A servo's backbone: motor and sensor below, gears above. Millimetres; x from the body's middle, z from its base, axes at y = 0.

- Body 40 x 20, cover seams at z 11 and 27.7; 2 mm through-screws at x ±17.8, y ±7.8.
- Motor, x 10.5: 15.5 across, front z 22.9, 5 mm pilot, two M1.6 screws at y ±5.5, pinion to z 26.1.
- Sensor, x -10: 12 across, top z 22.6, 2.5 mm shaft upward; 2 mm lug screw x -3.2, y 4.8, seat z 18.4.
- Output bearing 5 x 11 x 3, x -10, from z 26.5; inner ring fixed, 190 N sideways.
- 2 mm gear pins: x 1 from z 21.1, x 10.5 from z 27.45.
- Gear 1, x 1: 16.6 across, z 24.7 to 25.9, meshing with motor pinion.
- Gear 2, x 10.5: wheel 15.7 across, z 26.5 to 28.1; hollow below, 9 mm bore, resting at z 29.75.
- Lead's grommet, in a notch of the bottom cover at the -x end: neck 5.8 wide, to be pinched from above at z 10.

100,000 a year.

One piece holds the foot of every axis, so that no seam shifts them against each other. It is injection moulded in PA6-GF30, with 1.6 mm walls and a 1.5 mm deck.

The motor's pilot hole is 5.05 mm and closed all round. Above it a 7.2 mm tower fits inside gear 2 and carries its pin. The tower is open toward gear 1 so that the pinion can mesh, and the mould's core rises through the deck to form that window without a slide.

The bearing sits on a hollow pedestal, 5.05 mm for a 0.05 mm press, with a 2.8 mm bore for the sensor's shaft. At 190 N, 1.5 mm above its shoulder, it bends at about 25 MPa; three ribs brace its foot. Pin sockets are 1.98 mm, a light press that spares the nylon.

Ribs cradle the motor and a ring centres the sensor. Lips above and tongues below locate the covers.

The model, in CadQuery:

```python
"""Middle case."""

import math
import cadquery as cq

LENGTH = 40
WIDTH = 20
LOWER_SEAM, UPPER_SEAM = 11, 27.7
CORNER_R = 1.3
DRAFT = 0.5
SLOPE = math.tan(math.radians(DRAFT))
BULGE = (UPPER_SEAM - LOWER_SEAM) * SLOPE  # the case is widest at the lower seam
COVER_WALL = 1.1
CASE_WALL = 1.6
ROOM_CORNER_R, ROOT_R = 0.5, 0.3
RIB_T = 1
LEAD_IN = 0.3
SCREW_X, SCREW_Y = 17.8, 7.8
SCREW_SPOTS = [(sx * SCREW_X, sy * SCREW_Y) for sx in (-1, 1) for sy in (-1, 1)]
PILOT_D, CLEAR_D = 1.7, 2.3
SCREW_BOSS_R = 2.1
NOTCH_R = 2.3
WHEEL_1_TIP = 16.6
WHEEL_2_TIP = 15.7
OUTPUT_X = -10
LAST_CENTRES, CENTRES = 11, 9.5  # of the last mesh, and of the other three
CENTRE_X = OUTPUT_X + LAST_CENTRES
MOTOR_X = CENTRE_X + CENTRES
THRUST = 0.1  # a pinion stands so far proud of its wheel
END_PLAY = 0.05
GEAR_GAP = 0.6  # between gears that overlap: twice what their end play can close
WHEEL_1_T = 1.2
WHEEL_1_Z = 24.7
WHEEL_2_Z = WHEEL_1_Z + WHEEL_1_T + GEAR_GAP
HAT_TOP = 31.5
HAT_T = 1.6
PINION_1_Z = WHEEL_1_Z - THRUST
PINION_2_Z = HAT_TOP - HAT_T - THRUST
CENTRE_PIN_Z = 21.1
SHORT_PIN_Z = 27.45
PIN_BOSS_D, PIN_ROOM = 4.4, 0.15  # they are pressed to height, captive between two blind sockets
DECK_SOCKET_D = 1.98
SEAT_GRIP = 0.05
HUB_Z = WHEEL_2_Z
LOWER_BEARING_BORE, LOWER_BEARING_WIDTH = 5, 3
PEDESTAL_TOP_D = LOWER_BEARING_BORE + SEAT_GRIP
PEDESTAL_TOP = HUB_Z + LOWER_BEARING_WIDTH - 0.1
DECK_Z, DECK_T = 24.4, 1.5
DECK_UNDER = DECK_Z - DECK_T
LIP_T, LIP_H, LIP_PLAY = 0.8, 0.8, 0.05
LIP_SIDES, LIP_END_HALF, LIP_END_GAP = ((-15.3, -4), (5.5, 8), (13, 15.3)), 5.3, 6.8  # from and to; the gaps clear the wheels
TONGUE_T, TONGUE_H, TONGUE_HALF_X, TONGUE_HALF_Y = 0.8, 1, 15, 5
PEDESTAL_D, PEDESTAL_BORE, PEDESTAL_ROOM = 6, 2.8, 0.15
PEDESTAL_RIB_T, PEDESTAL_RIB_H = 1.5, 1.7
WHEEL_ROOM = 0.35  # between a wheel's tips and a wall
TOWER_D, TOWER_SHOULDER, WINDOW_Z, WINDOW_X, SHUT_OFF = 7.2, 28, 26.5, -1.1, 3  # over the motor pinion
CRADLE_H, CRADLE_PLAY = 8, 0.1  # ribs round the motor
POT_RING_H, POT_PLAY = 3, 0.05
MOTOR_D = 15.5
MOTOR_BOSS_D = 5
MOTOR_SCREW_Y = 5.5
MOTOR_CLEAR_D = 1.8
MOTOR_PILOT_PLAY, MOTOR_SEAT_D, MOTOR_SEAT_Z = 0.05, 3.5, DECK_Z - 0.2  # the screw heads are sunk
POT_D, POT_H, POT_TOP = 12, 5, DECK_UNDER - 0.3  # it seats on its lug
POT_Z = POT_TOP - POT_H
POT_LUG_R = 8.3
POT_LUG_ANGLE = 35
POT_LUG_T = 0.8
POT_LUG_AT = POT_LUG_R * math.cos(math.radians(POT_LUG_ANGLE)), POT_LUG_R * math.sin(math.radians(POT_LUG_ANGLE))
NECK_W = 5.8


def level(z):
    """A workplane at a height."""
    return cq.Workplane("XY", origin=(0, 0, z))


def case_plan(z, inset=0.0):
    """The case's outline at a height, or the outline of a room that far inside it."""
    grow = BULGE - abs(z - LOWER_SEAM) * SLOPE
    radius = ROOM_CORNER_R if inset else CORNER_R + grow
    return level(z).rect(LENGTH + 2 * (grow - inset - radius), WIDTH + 2 * (grow - inset - radius)).offset2D(radius)


def corner_blocks(z, radius):
    """The four corners of the case, each rounded about its screw."""
    corners = level(z).rarray(2 * (SCREW_X + NOTCH_R), 2 * (SCREW_Y + NOTCH_R), 2, 2)
    return corners.rect(2 * NOTCH_R, 2 * NOTCH_R).offset2D(radius)


def blocks_roots(room):
    """The upright edges along which the corner blocks meet the walls of a room."""
    upright = room.edges().filter(lambda e: abs(e.tangentAt(0.5).z) > 0.9)
    return upright.filter(lambda e: abs(e.Center().x) > SCREW_X + ROOT_R or abs(e.Center().y) > SCREW_Y + ROOT_R)


def discs(z, diameter, *spots):
    return level(z).pushPoints(spots).circle(diameter / 2)


def bars(z, height, *plans):
    """Bars of a given centre and size (x, y, length, width) at z, widening by the draft over their height."""
    grow = 2 * abs(height) * SLOPE
    wide_end = level(z + height)
    for x, y, length, width in plans:
        wide_end = wide_end.moveTo(x, y).rect(length + grow, width + grow)
    return wide_end.extrude(-height, taper=DRAFT)


def motor_room():
    """The hollow under the deck, with the cradle of the motor and the pocket of the potentiometer."""
    depth = DECK_UNDER - LOWER_SEAM
    cradle_r = MOTOR_D / 2 + CRADLE_PLAY
    lug_z = POT_Z + POT_LUG_T
    lug = (OUTPUT_X + POT_LUG_AT[0], POT_LUG_AT[1])
    boss_z = CENTRE_PIN_Z - PIN_ROOM - RIB_T
    motor_screws = (MOTOR_X, -MOTOR_SCREW_Y), (MOTOR_X, MOTOR_SCREW_Y)

    room = case_plan(LOWER_SEAM, CASE_WALL).extrude(depth, taper=DRAFT)
    room = room.cut(corner_blocks(LOWER_SEAM, SCREW_BOSS_R).extrude(depth, taper=-DRAFT))
    room = room.edges(">Z").add(blocks_roots(room)).fillet(ROOT_R)

    # Cross wall and two ribs that cradle the motor
    reach = cradle_r + CRADLE_H * SLOPE
    room = room.cut(
        bars(
            DECK_UNDER - CRADLE_H,
            CRADLE_H,
            (MOTOR_X - reach - RIB_T / 2, 0, RIB_T, WIDTH),
            (MOTOR_X, reach + CASE_WALL, RIB_T, 2 * CASE_WALL),
            (MOTOR_X, -reach - CASE_WALL, RIB_T, 2 * CASE_WALL),
        )
    )

    # Boss under the centre pin, cut back to the cross wall
    boss_h = DECK_UNDER - boss_z
    beyond = level(boss_z).moveTo(MOTOR_X - cradle_r - RIB_T / 2 + WIDTH / 2, 0).rect(WIDTH, WIDTH).extrude(boss_h)
    room = room.cut(discs(boss_z, PIN_BOSS_D, (CENTRE_X, 0)).extrude(boss_h, taper=-DRAFT).cut(beyond))

    # Pocket and screw boss of the potentiometer
    ring_d = POT_D + 2 * (POT_PLAY + RIB_T)
    room = (
        room.cut(discs(DECK_UNDER - POT_RING_H, ring_d, (OUTPUT_X, 0)).extrude(POT_RING_H, taper=-DRAFT))
        .cut(discs(lug_z, 2 * SCREW_BOSS_R, lug).extrude(DECK_UNDER - lug_z, taper=-DRAFT))
        .union(discs(DECK_UNDER, POT_D + 2 * POT_PLAY, (OUTPUT_X, 0)).extrude(-POT_RING_H, taper=-DRAFT))
        .union(discs(lug_z, PILOT_D, lug).extrude(DECK_Z - lug_z))
        .union(discs(lug_z, PILOT_D + 2 * LEAD_IN, lug).extrude(LEAD_IN, taper=45))
    )

    # Through the deck: potentiometer shaft, motor screws; through the corners: case screws
    room = (
        room.union(discs(PEDESTAL_TOP, PEDESTAL_BORE, (OUTPUT_X, 0)).extrude(DECK_UNDER - PEDESTAL_TOP, taper=-DRAFT))
        .union(discs(DECK_UNDER, MOTOR_CLEAR_D, *motor_screws).extrude(MOTOR_SEAT_Z - DECK_UNDER))
        .union(discs(UPPER_SEAM, CLEAR_D, *SCREW_SPOTS).extrude(LOWER_SEAM - UPPER_SEAM, taper=-DRAFT))
    )

    # The motor's pilot hole, closed all round, and the room of its pinion in the tower
    pilot = MOTOR_BOSS_D + MOTOR_PILOT_PLAY
    return room.union(discs(DECK_UNDER, pilot, (MOTOR_X, 0)).extrude(DECK_T)).union(
        discs(DECK_Z, pilot, (MOTOR_X, 0)).extrude(WINDOW_Z - DECK_Z, taper=SHUT_OFF)
    )


def tongues():
    """Four strips along the inner half of the wall at the lower seam."""
    inner_x, inner_y = LENGTH / 2 + BULGE - CASE_WALL, WIDTH / 2 + BULGE - CASE_WALL
    return (
        level(LOWER_SEAM)
        .pushPoints([(0, -inner_y - TONGUE_T / 2), (0, inner_y + TONGUE_T / 2)])
        .rect(2 * TONGUE_HALF_X, TONGUE_T)
        .pushPoints([(-inner_x - TONGUE_T / 2, 0), (inner_x + TONGUE_T / 2, 0)])
        .rect(TONGUE_T, 2 * TONGUE_HALF_Y)
    )


def middle_case_skin():
    """The middle case as a solid, with all that stands on its deck."""
    lip_x, lip_y = LENGTH / 2 - COVER_WALL - LIP_PLAY - LIP_T / 2, WIDTH / 2 - COVER_WALL - LIP_PLAY - LIP_T / 2
    tower_top = PINION_2_Z - END_PLAY
    skin = case_plan(LOWER_SEAM).extrude(UPPER_SEAM - LOWER_SEAM, taper=DRAFT)

    # The deck lies below the rim
    sink = DECK_Z - UPPER_SEAM
    hollow = (
        level(UPPER_SEAM)
        .rect(LENGTH - 2 * CASE_WALL, WIDTH - 2 * CASE_WALL)
        .extrude(sink, taper=DRAFT)
        .cut(corner_blocks(UPPER_SEAM, SCREW_BOSS_R).extrude(sink, taper=-DRAFT))
    )
    for x, tip in ((CENTRE_X, WHEEL_1_TIP), (MOTOR_X, WHEEL_2_TIP)):
        hollow = hollow.union(discs(UPPER_SEAM, tip + 2 * WHEEL_ROOM, (x, 0)).extrude(sink, taper=DRAFT))
    skin = skin.cut(hollow)
    seats = discs(DECK_Z, MOTOR_SEAT_D, (MOTOR_X, -MOTOR_SCREW_Y), (MOTOR_X, MOTOR_SCREW_Y))
    skin = skin.cut(seats.extrude(MOTOR_SEAT_Z - DECK_Z))

    # Lips that locate the top cover
    lips = [((start + end) / 2, y, end - start, LIP_T) for start, end in LIP_SIDES for y in (-lip_y, lip_y)]
    lips.append((-lip_x, 0, LIP_T, 2 * LIP_END_HALF))
    end_y, end_w = (LIP_END_HALF + LIP_END_GAP / 2) / 2, LIP_END_HALF - LIP_END_GAP / 2
    lips += [(lip_x, -end_y, LIP_T, end_w), (lip_x, end_y, LIP_T, end_w)]
    skin = skin.union(bars(UPPER_SEAM + LIP_H, DECK_Z - UPPER_SEAM - LIP_H, *lips))
    skin = (
        skin.edges(">Z")
        .filter(lambda e: abs(e.Center().x) > lip_x + LIP_T / 4 or abs(e.Center().y) > lip_y + LIP_T / 4)
        .chamfer(LEAD_IN)
    )

    # Pedestal of the lower bearing, with three ribs; its foot has a flat where wheel 1 passes
    passage = (
        level(HUB_Z)
        .moveTo(CENTRE_X - WHEEL_1_TIP / 2 - PEDESTAL_ROOM + PEDESTAL_D / 2, 0)
        .rect(PEDESTAL_D, PEDESTAL_D)
        .extrude(DECK_Z - HUB_Z, taper=DRAFT)
    )
    pedestal = discs(HUB_Z, PEDESTAL_D, (OUTPUT_X, 0)).extrude(DECK_Z - HUB_Z, taper=-DRAFT).cut(passage)
    rib_top = DECK_Z + PEDESTAL_RIB_H
    skin = (
        skin.union(pedestal)
        .union(bars(rib_top, -PEDESTAL_RIB_H, (OUTPUT_X, 0, PEDESTAL_RIB_T, 2 * lip_y)))
        .union(bars(rib_top, -PEDESTAL_RIB_H, (OUTPUT_X - lip_y / 2, 0, lip_y, PEDESTAL_RIB_T)))
        .union(discs(HUB_Z, PEDESTAL_TOP_D, (OUTPUT_X, 0)).extrude(PEDESTAL_TOP - HUB_Z))
    )
    skin = skin.edges(">Z").chamfer(LEAD_IN)

    # Thrust pad of gear 1, and the tower that carries gear 2 over the motor pinion; it is open toward wheel 1
    skin = skin.union(discs(DECK_Z, PIN_BOSS_D, (CENTRE_X, 0)).extrude(PINION_1_Z - END_PLAY - DECK_Z))
    window = (
        level(TOWER_SHOULDER)
        .moveTo(MOTOR_X + WINDOW_X - WIDTH / 2, 0)
        .rect(WIDTH, WIDTH)
        .extrude(DECK_Z - TOWER_SHOULDER, taper=2 * DRAFT)
    )
    tower = discs(TOWER_SHOULDER, TOWER_D, (MOTOR_X, 0)).extrude(DECK_Z - TOWER_SHOULDER, taper=-2 * DRAFT).cut(window)
    skin = skin.union(tower).union(
        discs(tower_top, PIN_BOSS_D, (MOTOR_X, 0)).extrude(WINDOW_Z - tower_top, taper=-2 * DRAFT)
    )

    # Pin sockets
    for x, mouth, end in ((CENTRE_X, PINION_1_Z - END_PLAY, CENTRE_PIN_Z), (MOTOR_X, tower_top, SHORT_PIN_Z)):
        skin = skin.cut(discs(mouth, DECK_SOCKET_D, (x, 0)).extrude(end - PIN_ROOM - mouth))
        skin = skin.cut(discs(mouth, DECK_SOCKET_D + LEAD_IN, (x, 0)).extrude(-LEAD_IN / 2, taper=45))
    return skin


case = middle_case_skin().cut(motor_room())

# Tongues that locate the bottom cover, and the tab that shuts the grommet's notch
tab = level(LOWER_SEAM).moveTo(-LENGTH / 2 - BULGE + CASE_WALL / 2, 0).rect(CASE_WALL, NECK_W).extrude(-TONGUE_H)
case = case.union(tongues().extrude(-TONGUE_H)).union(tab)

result = case
```
